On the robot's side of a tool changer, this removable module joins two air lines, from -0.9 to 10 bar, to the tool each time the halves meet. Let Z 0 be the mating face and X 0 the flat that carries it. Facing it at (16.3, ±5.7) are two 7 mm bores with 9.2 mm countersinks, free for at least 5 mm; M7 fittings for 6 mm hose, with 4 mm of thread and a 4 mm clear way, come in from behind, and the flat offers T-pockets at Y ±7.5 that open at the mating face: 6 mm wide through a 2 mm lip, 8.3 mm wide to 4.2 mm deep, rounded about Z -3, where each has a 2.5 mm hole for a catch. The joint sees thousands of dry-air cycles, 77 N of parting force, and a demand of 400 a year.

The seal has to slide in without being pinched, so each line gets a spigot with its O-ring on the outside. The spigot is 6.9 mm across for the 7 mm bore and 4.6 mm long, with a 0.5 mm chamfer to find the countersink.

A 5 × 1 mm ring lies in a groove 5.3 mm across and 1.3 mm wide. The gap to the bore is 0.85 mm, so the ring is squeezed 15 %. The 4 mm air way leaves 0.65 mm of wall under the groove. A 1 mm fillet strengthens the spigot's root and fits inside the countersink.

The body is 8.5 mm thick, enough for 5.5 mm of M7 thread and the tap's run-out. Spigots, body and two T-studs are milled from one piece of 7075-T6 and anodised. Bores in the studs take press-in ball plungers, and the studs' round ends carry the air load on the pocket floors.

The model, in build123d:

```python
"""Robot air housing."""

from math import radians, tan
from build123d import *

EDGE_R = 1
REAM_STOCK, REAM_RUN = 0.2, 0.6
PITCH = {5: 0.8, 6: 1, 7: 1, 8: 0.5}
MODULE_W, MODULE_CORNER_R = 25.5, 4
STUD_PITCH, STUD_Z = 15, -3
SEAT_NECK_W, SEAT_HEAD_W, SEAT_LIP, SEAT_DEPTH = 6, 8.3, 2, 4.2
STUD_PLAY = 0.05
PLUNGER_D = 4
PLUNGER_L = 5
PLUNGER_COLLAR = (4.6, 1)
PLUNGER_SINK_D = 4.7
AIR_L = 23
ROBOT_AIR_T = 8.5
AIR_X, AIR_PITCH, AIR_PORT, AIR_BORE = 16.3, 11.4, 7, 4
AIR_THREAD = 5.5
SOCKET_D = 7
NIPPLE_PLAY, NIPPLE_H, NIPPLE_CHAMFER = 0.1, 4.6, 0.5
NIPPLE_GROOVE_D, NIPPLE_GROOVE_W, NIPPLE_GROOVE_Z = 5.3, 1.3, 2.1  # the greased ring is squeezed 15 %
UP = (Align.CENTER, Align.CENTER, Align.MIN)
OUTWARD = (Align.MIN, Align.CENTER)
ABOVE = (Align.CENTER, Align.MIN)


def pair(x, y):
    return [(x, y), (x, -y)]


AIR_WAYS = pair(AIR_X, AIR_PITCH / 2)


def level(z):
    return Plane.XY.offset(z)


def drilled(at, along, *steps, point=140, mouth=0):
    """The room of a hole: (diameter, depth) steps, the drill's point and a chamfered mouth."""
    first = steps[0][0] / 2
    outline, depth = [(0, 0), (first + mouth, 0)] if mouth else [(0, 0)], mouth
    for d, to in steps:
        outline += [(d / 2, depth), (d / 2, to)]
        depth = to
    outline.append((0, depth + steps[-1][0] / 2 / tan(radians(point / 2))))
    with BuildPart() as hole:
        with BuildSketch(Plane.XZ):
            Polygon(*outline, align=None)
        revolve(axis=Axis.Z)
    return Plane(at, z_dir=along).location * hole.part


def tap_drill(size, depth):
    return (size - PITCH[size], depth + 1.55 * PITCH[size])


def tapped(at, along, size, depth):
    return drilled(at, along, (size, depth), tap_drill(size, depth))


def edges_at(builder, z):
    return builder.edges().filter_by(Plane.XY).filter_by_position(Axis.Z, z - 0.001, z + 0.001)


def stud_outline(width):
    """Two U shapes across y and z that run out at the mating face."""
    with BuildSketch() as studs:
        with Locations((STUD_PITCH / 2, 0), (-STUD_PITCH / 2, 0)):
            SlotCenterToCenter(-2 * STUD_Z, width, rotation=90)
        Rectangle(2 * MODULE_W, MODULE_W, align=ABOVE, mode=Mode.SUBTRACT)
    return studs.sketch


def module_outline(length):
    with BuildSketch() as outline:
        Rectangle(length, MODULE_W, align=OUTWARD)
        fillet(outline.vertices().group_by(Axis.X)[-1], MODULE_CORNER_R)
    return outline.sketch


def module_blank(length, thickness):
    """A block with two T-studs, bored for the click plungers."""
    with BuildPart() as blank:
        extrude(module_outline(length), amount=-thickness)
        fillet((edges_at(blank, 0) + edges_at(blank, -thickness)).filter_by(lambda e: e.center().X > EDGE_R), EDGE_R)
        for width, start, end in ((SEAT_NECK_W, 0, SEAT_LIP + STUD_PLAY), (SEAT_HEAD_W, SEAT_LIP + STUD_PLAY, SEAT_DEPTH - STUD_PLAY)):
            with BuildSketch(Plane.YZ.offset(-start)):
                add(stud_outline(width - 2 * STUD_PLAY))
            extrude(amount=start - end)
        for x, y in pair(STUD_PLAY - SEAT_DEPTH, STUD_PITCH / 2):
            steps = (PLUNGER_SINK_D, PLUNGER_COLLAR[1]), (PLUNGER_D, PLUNGER_L), (PLUNGER_D - REAM_STOCK, PLUNGER_L + REAM_RUN)
            add(drilled((x, y, STUD_Z), (1, 0, 0), *steps), mode=Mode.SUBTRACT)
    return blank.part


with BuildPart() as housing:
    add(module_blank(AIR_L, ROBOT_AIR_T))
    with Locations(*AIR_WAYS):
        Cylinder((SOCKET_D - NIPPLE_PLAY) / 2, NIPPLE_H, align=UP)
    fillet(edges_at(housing, 0).filter_by(lambda e: e.is_closed), EDGE_R)
    chamfer(edges_at(housing, NIPPLE_H), NIPPLE_CHAMFER)
    with BuildSketch(level(NIPPLE_GROOVE_Z)):
        with Locations(*AIR_WAYS):
            Circle(SOCKET_D / 2)
            Circle(NIPPLE_GROOVE_D / 2, mode=Mode.SUBTRACT)
    extrude(amount=NIPPLE_GROOVE_W, mode=Mode.SUBTRACT)
    for x, y in AIR_WAYS:
        add(tapped((x, y, -ROBOT_AIR_T), (0, 0, 1), AIR_PORT, AIR_THREAD), mode=Mode.SUBTRACT)
    with Locations(*AIR_WAYS):
        Hole(AIR_BORE / 2)

result = housing.part
```
